Cooling water fills the gap between a furnace chamber's domed stainless head and its jacket, but leaves by two side outlets below the dome, so a duct inside the gap must make it flow over the crown first. Taking the chamber's axis and the dome's lower rim as datum, the head's outer skin has a radius of 1,545 mm at the rim, a 225 mm knuckle and a 3,115 mm crown, with the jacket 19 mm outside it; the duct is to draw water about 60 mm from the axis, and ends on a level baffle 470 mm below the rim. The outlets, 35 mm across with 19 mm bores, lie 190 mm below the rim, 1 degree to either side of the duct's middle, and reach in to 1,558 mm radius; the water is at up to 2.5 bar inside and outside the duct, and three are needed a year.

The duct must follow the dome in a 19 mm gap and still pass the flow of two outlets. I bend it from flat 304 tube, 100 x 15 mm with a 1.5 mm wall, which can be welded to the stainless head and stay in the water.

Inside, it has 97 x 12 = 1,160 mm², twice the 567 mm² of the two outlet bores, so it doesn't throttle them. The water's pressure is nearly the same on both sides of the wall, and 1.5 mm is enough.

From the foot it runs straight up for 470 mm, then bends through 63 degrees at 232.6 mm radius and 26 degrees at 3,122.6 mm, both on its centreline. It so lies 0.1 mm off the head and leaves about 4 mm under the jacket. The upper end is open; the baffle closes the foot.

Two 36 mm holes, in the outer wall only, take the outlets with 0.5 mm play all round. The little water that slips in there does no harm.

The part in CadQuery (millimetres):

```python
"""Crown duct. A flat tube that lies on the inner head. The top baffle shuts its foot, and the outlet stubs reach through its outer wall"""

from math import asin, degrees, radians, tan
import cadquery as cq

JACKET_R = 1570
SHELL_R = 1525
HEAD_T = 20
SHELL_TOP = 4190
WALL_DEPTH = JACKET_R - SHELL_R  # from the jacket's skin to the vacuum
KNUCKLE_R = 250
BAFFLE_T = 20
BAFFLES = ((3170, -90), (3450, 90), (3700, -90))
WATER_OUT_Z = 4000
OUTLET_SPREAD = 1
CROWN_DUCT, CROWN_DUCT_Z, CROWN_DUCT_MOUTH_R, CROWN_DUCT_GAP = (15, 100, 1.5), BAFFLES[-1][0] + BAFFLE_T, 60, 0.1
WATER_STUB = (35, 8)
SIDES = (-1, 1)


def knuckle_angle(radius):
    """From the rim's plane up to where a torispherical head's knuckle meets its crown."""
    return 90 - degrees(asin((radius - KNUCKLE_R) / (2 * radius - KNUCKLE_R)))


CROWN_DUCT_INSET = WALL_DEPTH - HEAD_T - CROWN_DUCT_GAP - CROWN_DUCT[0] / 2
CROWN_DUCT_FOOT = (JACKET_R - CROWN_DUCT_INSET, 0, CROWN_DUCT_Z - SHELL_TOP)
CROWN_DUCT_BENDS = [(KNUCKLE_R - CROWN_DUCT_INSET, knuckle_angle(JACKET_R)), (2 * JACKET_R - CROWN_DUCT_INSET, 90 - knuckle_angle(JACKET_R) - degrees(CROWN_DUCT_MOUTH_R / (2 * JACKET_R)))]


def duct_bar(width, height, corner):
    """A solid bar of rounded section along the duct's whole run, from its foot to its mouth."""
    section = cq.Sketch().rect(width, height).vertices().fillet(corner)
    bar = cq.Workplane("XY", origin=CROWN_DUCT_FOOT).placeSketch(section).extrude(SHELL_TOP - CROWN_DUCT_Z)
    place = cq.Location((CROWN_DUCT_FOOT[0], 0, 0))
    for radius, angle in CROWN_DUCT_BENDS:
        bend = cq.Workplane(cq.Plane(place)).placeSketch(section).revolve(angle, (-radius, 0, 0), (-radius, -1, 0))
        bar = bar.union(bend)
        centre = place * cq.Location((-radius, 0, 0))
        place = centre * cq.Location((0, 0, 0), (0, 1, 0), -angle) * cq.Location((radius, 0, 0))
    return bar


w, h, wall = CROWN_DUCT
piece = duct_bar(w, h, 2 * wall).cut(duct_bar(w - 2 * wall, h - 2 * wall, wall))

outer = CROWN_DUCT_FOOT[0] + w / 2
outlets = (
    cq.Workplane("YZ", origin=(outer, 0, WATER_OUT_Z - SHELL_TOP))
    .pushPoints([(side * outer * tan(radians(OUTLET_SPREAD)), 0) for side in SIDES])
    .circle((WATER_STUB[0] + 1) / 2)
    .extrude(2 * wall, both=True)
)

result = piece.cut(outlets)
```
